We need the skin of the drum that carries a surgical robot's two arms and its tilting camera head. Ten a year, painted to match, wiped daily.

Datum: drum axis and mid-plane; angles from straight up, positive to the front.
- Two end housings, 102 mm across, have spigots of 96 mm; their flanges stand 76 mm apart.
- The head's neck sweeps past at 51.7 mm radius.
- Two struts, 7 mm thick and centred 23 mm either side of the middle, reach from inside to the head. They extend 13 mm ahead of and 9 mm behind their centre line, and tilt from 11° back to 43° forward.
- Their screws, 17 and 23 mm above the axis, are driven from the front with the cover on. Separate strips then shut what the struts don't sweep.
- A 4 mm cable rises at the middle, 9 mm behind the struts' centre line, and tilts with the head. Others enter from below, within 24 mm of the middle.
- Plugs inside are reached from behind.
- The stand's pads, 48 mm long, lie 46 mm below the axis, from 34 mm outward.

At ten a year a sintered PA12 tube with every opening built in needs no tool. It is 75.6 mm long with a bore of 96.4, so it slips over the spigots and is trapped between the flanges without screws. The wall is 2.8 mm.

At the bore a strut covers 11° behind its line and 16° ahead. With the tilt that makes −22° to 59°, so two slots 15 mm wide run from −24° to 60°. They go on to 150° at 12 mm, which lets the driver in at 63° to 71°. Ledges 1.5 mm wide, sunk 1.4 mm, carry the closing strips.

A middle slot of 7 mm serves the head's cable, and a 48 mm wide window underneath the rest. The rear opening has a rebate for a hatch.

Over the pads the tube is cut flat. That alone would leave feather edges, so a notch of 38 mm ends each flat at a thickness of 1.7 mm.

The part in CadQuery (millimetres):

```python
"""Drum cover. z runs along the drum axis from the mid-plane, x up and y to the front."""

import math
import cadquery as cq

LEAD_IN = 0.3
SEAM, LAP = 0.2, 2  # the gap at each end and round the spigots, and the width of the hatch's rebate
ROOM = 0.3  # round a sintered piece


def polar(radius, angle):
    return radius * math.cos(math.radians(angle)), radius * math.sin(math.radians(angle))


UPRIGHT_IN = 34
FOOT_FLAT = 46  # drum axis down to the uprights
TRUNK_WINDOW = (24, 14)
DRUM_D, DRUM_BORE, DRUM_END = 102, 96, 38
SLOT_IN, SLOT_OUT, SLOT_ANGLES = 15, 30, (-24, 150)
SLOT_SHUT, SLOT_LEDGE, SLOT_COVER_T = 60, 1.5, 1.4  # the struts sweep the slots as far as SLOT_SHUT
CABLE_SLOT, CABLE_ANGLES, UNDER_ANGLES = 3.5, (-26, 36), (160, 200)
FOOT_NOTCH = 38  # in the drum cover over each upright, so that its flats end bluntly
HATCH_ANGLES = (216, 300)
HATCH_HALF = 26
TIE_R = 40


def fan(inner, outer, angles, z=0):
    """Part of a ring, between two angles."""
    first, last = angles
    middle = (first + last) / 2
    return (
        cq.Workplane("XY", origin=(0, 0, z))
        .moveTo(*polar(inner, first))
        .threePointArc(polar(inner, middle), polar(inner, last))
        .lineTo(*polar(outer, last))
        .threePointArc(polar(outer, middle), polar(outer, first))
        .close()
    )


def slab(xs, ys, zs):
    """A block between two values of x, y and z."""
    size = [abs(b - a) for a, b in (xs, ys, zs)]
    centre = tuple((a + b) / 2 for a, b in (xs, ys, zs))
    return cq.Workplane("XY").box(*size).translate(centre)


def both(size):
    return -size, size


FAR = both(200)


def hatch_panel():
    """The opening in the back of the drum, with its rebate."""
    rebate = (DRUM_BORE + DRUM_D) / 4 + SEAM / 2
    more = math.degrees(LAP / rebate)
    opening = fan(TIE_R, DRUM_D, HATCH_ANGLES).extrude(HATCH_HALF, both=True)
    return opening.union(
        fan(rebate, DRUM_D, (HATCH_ANGLES[0] - more, HATCH_ANGLES[1] + more)).extrude(HATCH_HALF + LAP, both=True)
    )


half = DRUM_END - SEAM
cover = (
    cq.Workplane("XY")
    .circle(DRUM_D / 2)
    .circle(DRUM_BORE / 2 + SEAM)
    .extrude(half, both=True)
    .edges("%CIRCLE")
    .chamfer(LEAD_IN)
)
for start in (SLOT_IN, -SLOT_OUT):
    width = SLOT_OUT - SLOT_IN
    cover = (
        cover.cut(fan(TIE_R, DRUM_D, (SLOT_ANGLES[0], SLOT_SHUT), start).extrude(width))
        .cut(fan(TIE_R, DRUM_D, SLOT_ANGLES, start + SLOT_LEDGE).extrude(width - 2 * SLOT_LEDGE))
        .cut(fan(DRUM_D / 2 - SLOT_COVER_T, DRUM_D, SLOT_ANGLES, start).extrude(width))
    )
cover = (
    cover.cut(fan(TIE_R, DRUM_D, CABLE_ANGLES).extrude(CABLE_SLOT, both=True))
    .cut(fan(TIE_R, DRUM_D, UNDER_ANGLES).extrude(TRUNK_WINDOW[0], both=True))
    .cut(hatch_panel())
)
for side in (-1, 1):
    over_upright = side * (UPRIGHT_IN - ROOM), side * DRUM_END
    cover = cover.cut(slab((-DRUM_D, 0.05 - FOOT_FLAT), FAR, over_upright))  # the flats sit on the uprights
    cover = cover.cut(slab((-DRUM_D, 0), both(FOOT_NOTCH / 2), over_upright))

result = cover
```
